The wheel carries a 30 g toy car with its axle 15 mm above the floor. It is pushed by hand, with no more than 60 N, onto a plain 2 mm axle, and must itself stop at the axle's end, which is the datum. It then has to stay on under 15 N sideways, and bear 15 N upward. Inboard, a 5 mm collar on the axle begins as near as 5.9 mm from the datum. A fixed pinion, reaching from 11.5 to 16.8 mm off the axis, comes within 6.1 mm of it as the axle floats. Low mass counts. Moulds open in one straight line, without side cores, and 800,000 wheels are made a year.

PP is light, at 0.90 g/cm³, and tough enough for knocks. The wheel is 30 mm across and its tread 8 mm wide.

A patterned tread normally locks a two-part mould. Here the mould parts in the tread's middle, and the outer rows of blocks stand 0.27 mm lower than the inner ones, so each half draws off. The car therefore rolls on the middle 4 mm.

The bore is 2.1 mm with three lands 0.35 mm wide and 1.9 mm across. Only these grip, which I estimate takes 50 N, to be tested. A shoulder 5.6 mm deep stops the axle. The hub ends 5.6 mm inboard of the datum, at least 0.3 mm short of the collar, and the rim at 4.8 mm clears the pinion.

Six openings lighten the 1.8 mm face, and a 0.9 mm rib behind each spoke ties the hub to the rim.

The part in FreeCAD (millimetres):

```python
"""Wheel; z = 0 is the middle of the tread and +z the outer side. The axle's end, the brief's datum, lies at z = 0.8 (SEAT_Z)."""

import math
import FreeCAD as App
import Part
from FreeCAD import Vector

DRAFT = 1  # degrees, on moulded walls
LEAD_IN = 0.3  # at the mouths of bores and the ends of axles
X, Z = Vector(1, 0, 0), Vector(0, 0, 1)
AXLE_L = 60
LAND_COUNT = 3
AXLE_BORE, AXLE_GRIP = 2.1, 1.9  # the bore, and across its lands
HUB_LAND_W = 0.35
WHEEL_D, TREAD_W = 30, 8
BLOCK_COUNT, BLOCK_H, BLOCK_W, ROW_STEP = 84, 0.22, 0.7, 0.05
RIM_BORE, WEB_FILLET = 27.2, 0.6
FACE_D, FACE_RISE, FACE_T = 23.6, 0.8, 1.8
BEAD_D, BEAD_W, BEAD_H = 25.6, 0.6, 0.3
SIPE_COUNT, SIPE_W, SIPE_L, SIPE_DEPTH, SIPE_SLANT, SIPE_CIRCLE = 42, 0.6, 2.4, 0.15, 40, 28.4
SPOKE_COUNT, SPOKE_W = 6, 2.4
OPENING_INNER, OPENING_OUTER, OPENING_CORNER = 5.1, 10.2, 0.9
DOT_D, DOT_CIRCLE, RING_OUTER_D, RING_INNER_D, MARK_DEPTH = 1.1, 7.6, 4.4, 3.1, 0.35
DIMPLE_D, DIMPLE_DEPTH = 1.2, 0.4  # in the middle of the face; the gate's pip lies in it
HUB_D, HUB_PROUD = 5, 0.8
RIB_T, RIB_AT_HUB, RIB_LOW, RIB_AT_RIM = 0.9, -2.4, 2.4, -1.8  # thickness, and three heights of its hollow edge
HALF_TRACK = 34  # middle of the axle to the wheel's face
CORE_D, CORE_FLOOR = 1, 1.6  # cores the hub beyond the shoulder that stops the axle
FACE_Z = TREAD_W / 2 + FACE_RISE
WEB_Z = FACE_Z - FACE_T
HUB_Z = -TREAD_W / 2 - HUB_PROUD
SEAT_Z = FACE_Z - (HALF_TRACK - AXLE_L / 2)


def slope(height):
    """What the draft takes off a wall of this height."""
    return height * math.tan(math.radians(DRAFT))


def polar(shape, count, start=0):
    """Copies of a shape, evenly spaced round the z axis."""
    return [shape.rotated(Vector(), Z, start + k * 360 / count) for k in range(count)]


def revolved(points):
    """The solid of a closed (radius, z) outline."""
    outline = [Vector(r, 0, z) for r, z in points]
    return Part.Face(Part.makePolygon(outline + outline[:1])).revolve(Vector(), Z, 360)


def drafted_box(length, width, height):
    """A box centred on the z axis, from z = 0; it narrows toward +z."""
    wires = []
    for z in (0, height):
        x, y = length / 2 - slope(z), width / 2 - slope(z)
        wires.append(Part.makePolygon([Vector(-x, -y, z), Vector(x, -y, z), Vector(x, y, z), Vector(-x, y, z),
                                       Vector(-x, -y, z)]))
    return Part.makeLoft(wires, True, True)


def push_bore(d, grip, land_w, length, lead_ins, guide=LEAD_IN):
    """The room of a push-fit bore from z = 0, with a lead-in at its first end or at both. Its lands rise straight after the lead-in, or after a plain guide if that is longer."""
    land = Part.makeBox(grip / 2, land_w, length, Vector(d / 2 - grip / 4, -land_w / 2, 0))
    bore = Part.makeCylinder(d / 2, length).cut(polar(land, LAND_COUNT))
    bore = bore.fuse(Part.makeCylinder(grip / 2, length)).removeSplitter()
    mouth = revolved([(0, 0), (d / 2 + LEAD_IN, 0), (d / 2, LEAD_IN), *([(d / 2, guide)] if guide > LEAD_IN else []),
                      (0, guide + d / 2)])
    bore = bore.fuse(mouth)
    if lead_ins == 2:
        bore = bore.fuse(mouth.mirror(Vector(0, 0, length / 2), Z))
    return bore.removeSplitter()


def wheel_opening():
    """One opening between two spokes, about the +x axis."""
    half = math.radians(180 / SPOKE_COUNT)
    along = Vector(math.cos(half), math.sin(half), 0)
    across = Vector(-math.sin(half), math.cos(half), 0)
    # Centres of the two corners on the +y side; the draft only changes the corners' radius
    gap, reach = SPOKE_W / 2 + OPENING_CORNER, OPENING_OUTER - OPENING_CORNER
    x = OPENING_INNER + OPENING_CORNER
    inner = Vector(x, (x * math.sin(half) - gap) / math.cos(half), 0)
    outer = along * math.sqrt(reach ** 2 - gap ** 2) - across * gap
    outward = outer * (1 / reach)
    wires = []
    for z, r in ((FACE_Z, OPENING_CORNER), (WEB_Z, OPENING_CORNER - slope(FACE_T))):
        p = [inner - X * r, inner + (across - X).normalize() * r, inner + across * r,
             outer + across * r, outer + (across + outward).normalize() * r, outer + outward * r]
        q = [Vector(v.x, -v.y, 0) for v in p]
        curves = [Part.Arc(p[0], p[1], p[2]), Part.LineSegment(p[2], p[3]), Part.Arc(p[3], p[4], p[5]),
                  Part.Arc(p[5], Vector(reach + r, 0, 0), q[5]),
                  Part.Arc(q[5], q[4], q[3]), Part.LineSegment(q[3], q[2]), Part.Arc(q[2], q[1], q[0]),
                  Part.LineSegment(q[0], p[0])]
        wires.append(Part.Wire([c.toShape() for c in curves]).translated(Vector(0, 0, z)))
    return Part.makeLoft(wires, True, True)


def tread_block():
    """One block, half sunk in the rim; it narrows toward +z."""
    return drafted_box(2 * BLOCK_H, BLOCK_W, TREAD_W / 4)


def wheel_rib():
    """The rib behind a spoke, along +x; its hollow edge sweeps up to the hub and the rim."""
    inner, outer = HUB_D / 2 - RIB_T / 2, (RIM_BORE + RIB_T) / 2
    points = [Vector(x, -RIB_T, z) for x, z in
              ((inner, RIB_AT_HUB), (inner, WEB_Z), (outer, WEB_Z), (outer, RIB_AT_RIM))]
    hollow = Part.Arc(points[-1], Vector((inner + outer) / 2, -RIB_T, RIB_LOW), points[0]).toShape()
    profile = Part.Face(Part.Wire([*Part.makePolygon(points).Edges, hollow]))
    walls = drafted_box(2 * WHEEL_D, RIB_T, TREAD_W).rotated(Vector(), X, 180).translated(Vector(0, 0, WEB_Z))
    return profile.extrude(Vector(0, 2 * RIB_T, 0)).common(walls)


rib, opening, block = wheel_rib(), wheel_opening(), tread_block()
bore = push_bore(AXLE_BORE, AXLE_GRIP, HUB_LAND_W, SEAT_Z - HUB_Z, 1)
side, row, floor = TREAD_W / 2, TREAD_W / 4, FACE_Z - CORE_FLOOR
# The tread's outer rows step down from its middle ones, so that it leaves a two-part mould
middle, shoulder = WHEEL_D / 2, WHEEL_D / 2 - BLOCK_H - ROW_STEP
roots = [(middle - BLOCK_H, 0), (middle - BLOCK_H - slope(row), row), (shoulder - BLOCK_H, row), (shoulder - BLOCK_H - slope(row), side)]
rim_corner, hub_corner = (RIM_BORE / 2 - slope(WEB_Z + side), WEB_Z), (HUB_D / 2, WEB_Z)

# Rim, bead, raised face and hub; the bore ends in a shoulder
rim = [rim_corner, (RIM_BORE / 2, -side), *((r, -z) for r, z in roots[:0:-1]), *roots]
bead = [(BEAD_D / 2, side), (BEAD_D / 2 - BEAD_W / 4, side + BEAD_H), (BEAD_D / 2 - BEAD_W * 3 / 4, side + BEAD_H),
        (BEAD_D / 2 - BEAD_W, side)]
face = [(FACE_D / 2 + slope(FACE_RISE), side), (FACE_D / 2, FACE_Z), (0, FACE_Z)]
hub = [(0, HUB_Z), (HUB_D / 2 - slope(WEB_Z - HUB_Z), HUB_Z), hub_corner]
wheel = revolved([*rim, *bead, *face, *hub])
corners = [e for e in wheel.Edges if isinstance(e.Curve, Part.Circle) and abs(e.Curve.Center.z - WEB_Z) < 1e-5]
wheel = wheel.makeFillet(WEB_FILLET, corners)
core = Part.makeCone(CORE_D / 2, CORE_D / 2 - slope(floor - SEAT_Z), floor - SEAT_Z, Vector(0, 0, SEAT_Z))
wheel = wheel.cut(bore.translated(Vector(0, 0, HUB_Z))).cut(core)
wheel = wheel.fuse(polar(rib, SPOKE_COUNT, 180 / SPOKE_COUNT)).removeSplitter()

# Openings, dots, and the ring round the central dimple
wheel = wheel.cut(polar(opening, SPOKE_COUNT))
mark_floor = Vector(0, 0, FACE_Z - MARK_DEPTH)
ring = Part.makeCylinder(RING_OUTER_D / 2, MARK_DEPTH, mark_floor).cut(
    Part.makeCylinder(RING_INNER_D / 2, MARK_DEPTH, mark_floor))
dot = Part.makeCylinder(DOT_D / 2, MARK_DEPTH, mark_floor + X * (DOT_CIRCLE / 2))
dimple = Part.makeCylinder(DIMPLE_D / 2, DIMPLE_DEPTH, Vector(0, 0, FACE_Z - DIMPLE_DEPTH))
wheel = wheel.cut([ring, dimple, *polar(dot, SPOKE_COUNT)])

# Four staggered rows of tread blocks
rows = [(shoulder, -row, 180), (middle, 0, 180), (middle, 0, 0), (shoulder, row, 0)]
blocks = []
for n, (crest, z, flip) in enumerate(rows):
    first = block.rotated(Vector(), X, flip).translated(Vector(crest - BLOCK_H, 0, z))
    blocks += polar(first, BLOCK_COUNT, n % 2 / 2 * 360 / BLOCK_COUNT)
wheel = wheel.fuse(blocks).removeSplitter()

# Slanted sipes in the sidewall
sipe = Part.makeBox(SIPE_L, SIPE_W, SIPE_DEPTH, Vector(-SIPE_L / 2, -SIPE_W / 2, -SIPE_DEPTH))
sipe = sipe.rotated(Vector(), Z, -SIPE_SLANT).translated(Vector(SIPE_CIRCLE / 2, 0, side))
wheel = wheel.cut(polar(sipe, SIPE_COUNT)).removeSplitter()

result = wheel
Part.show(result)
```
